Ultrasonic transducers at 40 kHz sit in the thin plastic pods of a robot's head, and both listen and send. The pod's shell must not ring with them. This part holds one transducer in its pod.

- Transducer: a can 10 mm across and 7 long, with its face ahead and its leads at the back.
- Pod: a hole of 13.75 mm in a wall that is 1.5 mm thick there. The wall's front is 8.5 mm ahead of the pod's middle plane, and inside there are 7 mm behind that plane.
- The transducer's back lies 4 mm ahead of the middle plane.
- The sound needs an opening of at least 6 mm.
- Rain and sun from the front; fitted by hand, without glue.
- Two in each robot, 2,000 a year.

Rubber keeps the can's vibration out of the shell and holds by its own squeeze, so nothing needs glue. EPDM stands sun and rain. The shape is round about one axis, which a plain press mould makes.

The outside is 14 mm for a 13.75 mm hole. The bore is 9.4 mm and stretches over the 10 mm can, which is pushed in from behind until it meets a shoulder 9 mm from the rear edge. The can's back then lies 2 mm inside the boot, and its leads have room to bend within the pod.

In front of the shoulder the boot closes to a 7 mm mouth. This lip keeps the can from coming out forward and shields its rim, while the sound passes. The boot is 12.5 mm long and stands about 6 mm out of the pod, with its front edge rounded to 3.4 mm.

CAD program (FreeCAD, mm):

```python
"""Receiver boot. z points ahead from its rear edge, which lies 2 mm ahead of the pod's middle plane."""

import math
import FreeCAD as App
import Part
from FreeCAD import Vector

boot_d = 14
boot_len = 12.5
boot_mouth = 7
receiver_size = (10, 7)

r, bore = boot_d / 2, receiver_size[0] / 2 - 0.3  # stretched over the receiver
round_r = 3.4
arc_x, arc_z = r - round_r, boot_len - round_r
arc_mid = round_r * math.sqrt(0.5)

# A section in the XZ plane, to revolve.
lines = Part.makePolygon([
    Vector(arc_x, 0, boot_len),
    Vector(boot_mouth / 2, 0, boot_len),
    Vector(boot_mouth / 2, 0, boot_len - 2),
    Vector(bore - 1, 0, receiver_size[1] + 2),
    Vector(bore, 0, receiver_size[1] + 2),
    Vector(bore, 0, 0),
    Vector(r - 0.5, 0, 0),
    Vector(r, 0, 0.5),
    Vector(r, 0, arc_z),
])
arc = Part.Arc(
    Vector(r, 0, arc_z),
    Vector(arc_x + arc_mid, 0, arc_z + arc_mid),
    Vector(arc_x, 0, boot_len),
).toShape()
side = Part.Face(Part.Wire(lines.Edges + [arc]))

boot = side.revolve(Vector(0, 0, 0), Vector(0, 0, 1), 360)

result = boot
Part.show(result)
```
